This part holds an optical encoder's spindle, lamp and circuit board true to each other. Heights run from its mounting plane; angles are about the spindle.

- Below: a centring bore of 28.1, and M4 screws on a 76 circle at 60°, 180° and 290°.
- Two bearings, 10 × 19 × 5, at 3 to 8 and 12 to 17. The lower outer ring needs a stop; the upper one slides under a 25 N spring.
- Lamp: a can with a 5.34 flange, resting at 12, radius 14.5, angle 270°. It goes in from above with its two wires on.
- Board: underside at 23.5; M3 screws on a 59 circle at 0°, 120° and 240°; 2.5 dowels on the same circle at 150° and 330°.
- A disc assembly, 33 across, spins between 19 and 23.
- The cover and the lip that centres it leave 87 across inside.
- 5,000 a year.

Posts, hub and lamp tower on one plate make an awkward shape to cut from solid, so it is die-cast in A380. Accuracy comes afterwards: bearing seat, lamp seat, dowel holes and threads are all cut in one set-up, so the optics stay true to the spindle.

The plate is 3 mm thick and 68 mm across, with three ears for the M4 screws. A 28 mm pilot below centres it. The bearing seat is 19.02 mm, so the lower ring can be bonded and the upper one can slide; a step with a 16 mm opening stops the lower ring.

Three posts carry the board at 23.5 mm, well outside the spinning disc. Two more take the dowels in holes 0.02 mm under size, for a press fit.

The tower beside the hub ends at 17 mm, below the disc. A 3.4 mm slot in its side lets the lamp drop in with its wires attached. Ribs brace two of the posts.

The part in FreeCAD (millimetres):

```python
"""Encoder frame. Its mounting plane lies at z = 175 (FRAME_Z), so each z here is 175 more than the height above that plane."""

import math
import FreeCAD as App
import Part
from FreeCAD import Vector

STOCK = 0.5
DRAFT = 1.5
LEAD_IN, ROOT_R = 0.5, 0.8
CLEAR = {3: 3.4, 4: 4.5, 6: 6.6}  # clearance holes by screw
PITCH = {3: 0.5, 4: 0.7, 6: 1}
RIB_T = 3
COVER_Z = 175
FRAME_Z, FRAME_T, FRAME_D, FRAME_PILOT_D, FRAME_PILOT_L = COVER_Z, 3, 68, 28, 3
FRAME_GATE_FLAT = 0.3
FRAME_PCD = 76
FRAME_ANGLES = (60, 180, 290)
SPINDLE_BEARING, SPINDLE_BEARING_Z, SPINDLE_STOP_D = (10, 19, 5), (178, 187), 16  # 6800
SPINDLE_SHOULDER_Z = SPINDLE_BEARING_Z[1] + SPINDLE_BEARING[2]
DISC_Z = 196
DISC_T = 1
TRACK_R = 14.5
SENSOR_H, SENSOR_GAP = 0.9, 0.6
LAMP_Z, LAMP_ANGLE, LAMP_SEAT_D, TOWER_W, TOWER_SLOT = 187, 270, 5.4, 9, 3.4
BOARD_Z = DISC_Z + DISC_T + SENSOR_GAP + SENSOR_H
POST_PCD = 59
POST_D = 7
POST_ANGLE = 0
POST_THREAD = 7.5
DOWEL_D = 2.5
DOWEL_DEEP = 5
DOWEL_GRIP = 0.02
DOWEL_ANGLE = 150
DOWEL_POST_D = 6.5

AXIS = Vector(0, 0, 1)


def tan(degrees):
    return math.tan(math.radians(degrees))


def turn(point, degrees):
    """A point (x, y) turned about the origin."""
    c, s = math.cos(math.radians(degrees)), math.sin(math.radians(degrees))
    return (point[0] * c - point[1] * s, point[0] * s + point[1] * c)


def circle_of(d, count, first=0):
    return [turn((d / 2, 0), first + 360 * k / count) for k in range(count)]


def line(a, b):
    return Part.LineSegment(Vector(*a, 0), Vector(*b, 0)).toShape()


def arc(a, b, c):
    return Part.Arc(Vector(*a, 0), Vector(*b, 0), Vector(*c, 0)).toShape()


def drafted(section, z, height, draft):
    """A solid from section(0) at z, narrowing over the height (negative: toward -z); section(inset) gives the edges in order."""
    near = Part.Wire(section(0)).translated(Vector(0, 0, z))
    far = Part.Wire(section(abs(height) * tan(draft))).translated(Vector(0, 0, z + height))
    return Part.makeLoft([near, far], True, True)


def slot(inner, outer, width, angle, z, height, draft):
    """A drafted slot shape along a radius, its end arcs centred at inner and outer."""
    def section(inset):
        r = width / 2 - inset
        return [
            arc((outer, -r), (outer + r, 0), (outer, r)),
            line((outer, r), (inner, r)),
            arc((inner, r), (inner - r, 0), (inner, -r)),
            line((inner, -r), (outer, -r)),
        ]
    return drafted(section, z, height, draft).rotated(Vector(), AXIS, angle)


def cones(places, d, z, height, draft):
    """Drafted bosses or core pins, d across at z and narrowing over the height (negative: toward -z)."""
    far = d / 2 - abs(height) * tan(draft)
    way = Vector(0, 0, math.copysign(1, height))
    bosses = []
    for x, y in places:
        # the seam of each boss faces the hub, away from the plate's rim
        boss = Part.makeCone(d / 2, far, abs(height), Vector(-math.hypot(x, y), 0, z), way)
        bosses.append(boss.rotated(Vector(), AXIS, math.degrees(math.atan2(-y, -x))))
    return bosses


def roots(part, z):
    """The inside corners in which walls, ribs and bosses meet the face at z."""
    # the plate's own rim has its vertices further out
    return [e for e in part.Edges
            if abs(e.BoundBox.ZMin - z) < 0.01 and abs(e.BoundBox.ZMax - z) < 0.01
            and all(math.hypot(v.X, v.Y) < FRAME_D / 2 - 0.4 for v in e.Vertexes)]


def drillings(places, d, z, depth, thread=False):
    """Holes from z, depth deep (negative: toward -z); with a thread, its tap drill runs on for three pitches and a point."""
    way, deep = math.copysign(1, depth), abs(depth)
    axis = Vector(0, 0, way)
    holes = []
    for p in places:
        holes.append(Part.makeCylinder(d / 2, deep, Vector(*p, z), axis))
        if thread:
            core, bottom = (d - PITCH[d]) / 2, deep + 3 * PITCH[d]
            holes.append(Part.makeCylinder(core, bottom - deep, Vector(*p, z + way * deep), axis))
            holes.append(Part.makeCone(core, 0, core * tan(20), Vector(*p, z + way * bottom), axis))
    return holes


FRAME_SCREWS = [turn((FRAME_PCD / 2, 0), angle) for angle in FRAME_ANGLES]
POSTS = circle_of(POST_PCD, 3, POST_ANGLE)
DOWELS = circle_of(POST_PCD, 2, DOWEL_ANGLE)
LAMP = turn((TRACK_R, 0), LAMP_ANGLE)


def ribs(angles, inner, outer, z, height, width=RIB_T):
    def section(inset):
        a, b = inner + inset, outer - inset
        h = width / 2 + abs(height) * tan(DRAFT) - inset
        return [line((a, -h), (b, -h)), line((b, -h), (b, h)), line((b, h), (a, h)), line((a, h), (a, -h))]
    return [drafted(section, z, height, DRAFT).rotated(Vector(), AXIS, angle) for angle in angles]


def plate_section(inset):
    """The round plate with its three screw lugs, blended with radius 2."""
    disc, lug, blend = FRAME_D / 2 - inset, 4.5 - inset, 2 + inset
    tip = FRAME_PCD / 2
    # centre of the blend beside a lug that points along x
    reach, cy = FRAME_D / 2 + 2, 4.5 + 2
    cx = math.sqrt(reach ** 2 - cy ** 2)
    on_disc = (cx * disc / reach, cy * disc / reach)
    middle = Vector(cx, cy, 0) + (Vector(-cx / reach, -cy / reach, 0) + Vector(0, -1, 0)).normalize() * blend
    edges = []
    for k, angle in enumerate(FRAME_ANGLES):
        following = FRAME_ANGLES[(k + 1) % len(FRAME_ANGLES)]
        if following < angle:
            following += 360

        def at(x, y):
            return turn((x, y), angle)

        edges += [
            arc(at(on_disc[0], -on_disc[1]), at(middle.x, -middle.y), at(cx, -lug)),
            line(at(cx, -lug), at(tip, -lug)),
            arc(at(tip, -lug), at(tip + lug, 0), at(tip, lug)),
            line(at(tip, lug), at(cx, lug)),
            arc(at(cx, lug), at(middle.x, middle.y), at(*on_disc)),
            arc(at(*on_disc), turn((disc, 0), (angle + following) / 2), turn((on_disc[0], -on_disc[1]), following)),
        ]
    return edges


FRAME_HUB_Z = SPINDLE_SHOULDER_Z


def frame_casting():
    top, seat = FRAME_Z + FRAME_T, SPINDLE_BEARING[1] / 2
    plate = drafted(plate_section, FRAME_Z, FRAME_T, 2 * DRAFT)
    gate = Part.makeBox(5, 20, 12, Vector(0, -10, -6))
    gate.rotate(Vector(), Vector(0, 1, 0), -2 * DRAFT)
    gate.translate(Vector(FRAME_D / 2 - FRAME_GATE_FLAT, 0, FRAME_Z))
    plate = plate.cut(gate)

    bosses = cones([(0, 0)], FRAME_PILOT_D, FRAME_Z, -FRAME_PILOT_L, 2 * DRAFT)
    bosses += cones([(0, 0)], 2 * seat + 7, top, FRAME_HUB_Z - top, DRAFT)
    bosses += cones(POSTS, POST_D + 1, top, BOARD_Z - top, DRAFT)
    bosses += cones(DOWELS, DOWEL_POST_D, top, BOARD_Z - top, DRAFT)
    bosses.append(slot(0, TRACK_R, TOWER_W + 1, LAMP_ANGLE, top, FRAME_HUB_Z - top, DRAFT))  # the lamp's tower
    bosses += ribs((POST_ANGLE, POST_ANGLE + 120), seat + 1, POST_PCD / 2, top, 6)
    part = plate.multiFuse(bosses).removeSplitter()
    part = part.makeFillet(ROOT_R, roots(part, top))

    stop_z, low = SPINDLE_BEARING_Z[0] + STOCK, FRAME_Z - FRAME_PILOT_L
    part = part.cut(Part.makeCone(SPINDLE_STOP_D / 2 + 0.5, SPINDLE_STOP_D / 2, stop_z - low, Vector(0, 0, low)))
    part = part.cut(Part.makeCone(seat - 2 * STOCK, seat - STOCK, FRAME_HUB_Z - stop_z, Vector(0, 0, stop_z)))

    # the lamp drops in with its wires on, which leave by this slot
    inner = TRACK_R - LAMP_SEAT_D / 2 + 0.2
    return part.cut(slot(inner + TOWER_SLOT / 2, inner + 2 * TOWER_W - TOWER_SLOT / 2, TOWER_SLOT, LAMP_ANGLE,
                         FRAME_HUB_Z, top + 1 - FRAME_HUB_Z, DRAFT + 0.5))


FRAME_SEAT_D = SPINDLE_BEARING[1] + 0.02

part = frame_casting()
part = part.cut(Part.makeCylinder(FRAME_SEAT_D / 2, FRAME_HUB_Z - SPINDLE_BEARING_Z[0], Vector(0, 0, SPINDLE_BEARING_Z[0])))
part = part.cut(Part.makeCone(FRAME_SEAT_D / 2, FRAME_SEAT_D / 2 + LEAD_IN, LEAD_IN, Vector(0, 0, FRAME_HUB_Z - LEAD_IN)))
holes = drillings([LAMP], LAMP_SEAT_D, LAMP_Z, FRAME_HUB_Z - LAMP_Z)
holes += drillings(DOWELS, DOWEL_D - DOWEL_GRIP, BOARD_Z, -DOWEL_DEEP - 1)
holes += drillings(FRAME_SCREWS, CLEAR[4], FRAME_Z, FRAME_T)
holes += drillings(POSTS, 3, BOARD_Z, -POST_THREAD, True)
for hole in holes:
    part = part.cut(hole)

result = part.removeSplitter()
Part.show(result)
```
